Holds a small depth camera behind a window in a robot's chest. Positions count from the front edge and top face of the steel deck that it stands on.

- Camera: 75 g, 25 mm deep, its flat back 59 mm in front of the deck's edge. Two M3 threads in that back, 45 mm apart, 10 mm above the deck's face.
- The camera's USB socket is between the threads, 9.5 mm up; the plug is 17 mm wide and goes in from behind.
- Deck: two M4 threads, 40 mm apart, 18 mm behind the edge.
- A fixed web stands 31 mm behind the edge.
- The picture mustn't tremble when the arms move.
- Dry, inside the torso; 120 needed each year.

One sheet with one bend does this: a long foot on the deck and a low upright for the camera. It is 2 mm galvanised steel, cut by laser, and needs no coating inside a dry torso.

The foot is 87 mm long. It spans the 59 mm from camera to deck and runs 28 mm onto the deck, stopping 3 mm before the web. The upright is 18 mm high, enough to hold the M3 screws at 10 mm.

The free length makes the foot a spring, so I check it. At 60 mm wide, its second moment is 60 x 2³ / 12 = 40 mm⁴. The screws hold the foot 18 mm behind the deck's edge, so I count it as free from there: the camera's centre is 18 + 59 + 12.5 = 89.5 mm out. The stiffness is then 3 x 210,000 x 40 / 89.5³, about 35 N/mm, and the sag 0.02 mm. With some 20 g of the sheet moving along with the camera, the natural frequency is just under 100 Hz, still far above the arms' movements.

An 18 mm notch, open at the top, lets the plug through the upright.

The part in build123d (millimetres):

```python
"""Camera bracket. The deck's front edge is at y = -40 and its top face at z = 371; the camera looks towards -Y."""

import math
from types import SimpleNamespace as Sizes
from build123d import *

SHELL = 3
SEAM_GAP = 2
SEAM_HIGH = 375
EYE_Z = 371
EYE_Y = -129
DECK_Z = SEAM_HIGH - SEAM_GAP / 2 - SHELL  # the deck's top face


def chamfered(points):
    """The corners of an outline, with two in the place of each whose third number is negative."""
    out = []
    for before, p, after in zip(points[-1:] + points[:-1], points, points[1:] + points[:1]):
        cut = -p[2] if len(p) > 2 and p[2] < 0 else 0
        out += [tuple(p[i] + (q[i] - p[i]) * cut / math.dist(p[:2], q[:2]) for i in (0, 1)) for q in (before, after)] if cut else [p]
    return out


def profile(points, plane=Plane.XY):
    """A closed outline; a third number rounds that corner, or chamfers it if it is negative."""
    points = chamfered(points)
    face = Face(Wire.make_polygon([(p[0], p[1], 0) for p in points]))
    for p in points:
        if len(p) > 2:
            face = face.fillet_2d(p[2], [min(face.vertices(), key=lambda v: math.hypot(v.X - p[0], v.Y - p[1]))])
    return face.moved(plane.location)


def rounded(width, height, r, at=(0, 0), plane=Plane.XY):
    return profile([(at[0] + x * width / 2, at[1] + y * height / 2, r) for x, y in ((-1, -1), (1, -1), (1, 1), (-1, 1))], plane)


def half_section(points):
    """The sketch of a round piece: (radius, z)."""
    return profile(points, Plane.XZ)


def place(origin, z, x=None):
    return Plane(origin, x_dir=x, z_dir=z).location


CLEARANCE = {2: 2.4, 3: 3.4, 4: 4.5, 5: 5.5, 6: 6.6}
PITCH = {2: 0.4, 3: 0.5, 4: 0.7, 5: 0.8, 6: 1, 8: 1, 10: 1.5, 12: 1, 14: 1, 22: 1.5}
HEAD = {2: 3.8, 3: 5.5, 4: 7, 5: 8.5, 6: 10}
DOWN = (0, 0, -1)


def holes(kind, d, spots, depth, along=DOWN, through=True, sink=0, head=None):
    """Like holes. kind: plain, reamed, tapped, or clear for a screw of size d. sink: the depth of a counterbore for the head, or negative for a countersink."""
    return [Sizes(kind=kind, d=CLEARANCE[d] if kind == "clear" else d, screw=d, at=tuple(at), along=tuple(along), depth=depth, through=through, sink=sink,
                  head=sink > 0 and (head or HEAD[d] + 0.5)) for at in spots]


def on(z, spots):
    return [(*p, z) for p in spots]


def cutters(hole_list):
    """The solids that the holes take away. A blind thread is drilled three pitches deeper."""
    out = []
    for h in hole_list:
        r, lead = h.d / 2, 1 if h.through else 0.5
        top = [(h.head / 2, -lead), (h.head / 2, h.sink), (r, h.sink)] if h.sink > 0 else [(r, -lead)]
        if h.sink < 0:
            top = [(1.12 * h.screw + lead, -lead), (r, 1.12 * h.screw - r)]
        end = [(r, h.depth + 0.3 * h.through), (0, h.depth + (0.3 if h.through else 0.6 * r))]
        if h.kind == "tapped" and not h.through:
            core, deep = r - PITCH[h.d] / 2, h.depth + 3 * PITCH[h.d]
            end = [(r, h.depth), (core, h.depth), (core, deep), (0, deep + 0.6 * core)]
        out.append(Solid.revolve(half_section([(0, -lead), *top, *end]), 360, Axis.Z).moved(place(h.at, h.along)))
    return out


BRACKET_SCREWS, BRACKET_Y = [(-20, -22), (20, -22)], EYE_Y + 30
CAMERA_SCREWS = [(-22.5, EYE_Z + 10), (22.5, EYE_Z + 10)]
BRACKET = (60, 2, 18, 87)  # width, thickness, height, reach
CAMERA_SOCKET = (0, EYE_Z + 9.5)


def plug_notch():
    """The way for the camera's USB plug through the bracket."""
    return rounded(18, 20, 2, (CAMERA_SOCKET[0], CAMERA_SOCKET[1] + 6))


def angle_section(y, z, t, leg, height):
    """A sheet with one bend: upright from its outer corner (y, z), and a foot of that length along y."""
    s = math.copysign(1, leg)
    return profile([(y, z, 2 * t), (y + leg, z), (y + leg, z + t), (y + s * t, z + t, t), (y + s * t, z + height), (y, z + height)], Plane.YZ)


w, t, height, reach = BRACKET
with BuildPart() as bracket:
    extrude(angle_section(BRACKET_Y, DECK_Z, t, reach, height), w / 2, both=True)
    extrude(plug_notch().moved(Plane.XZ.offset(-BRACKET_Y).location), t, (0, 1, 0), mode=Mode.SUBTRACT)
    add(cutters([*holes("clear", 4, on(DECK_Z + t, BRACKET_SCREWS), t), *holes("clear", 3, [(x, BRACKET_Y, z) for x, z in CAMERA_SCREWS], t, (0, 1, 0))]), mode=Mode.SUBTRACT)

result = bracket.part
```
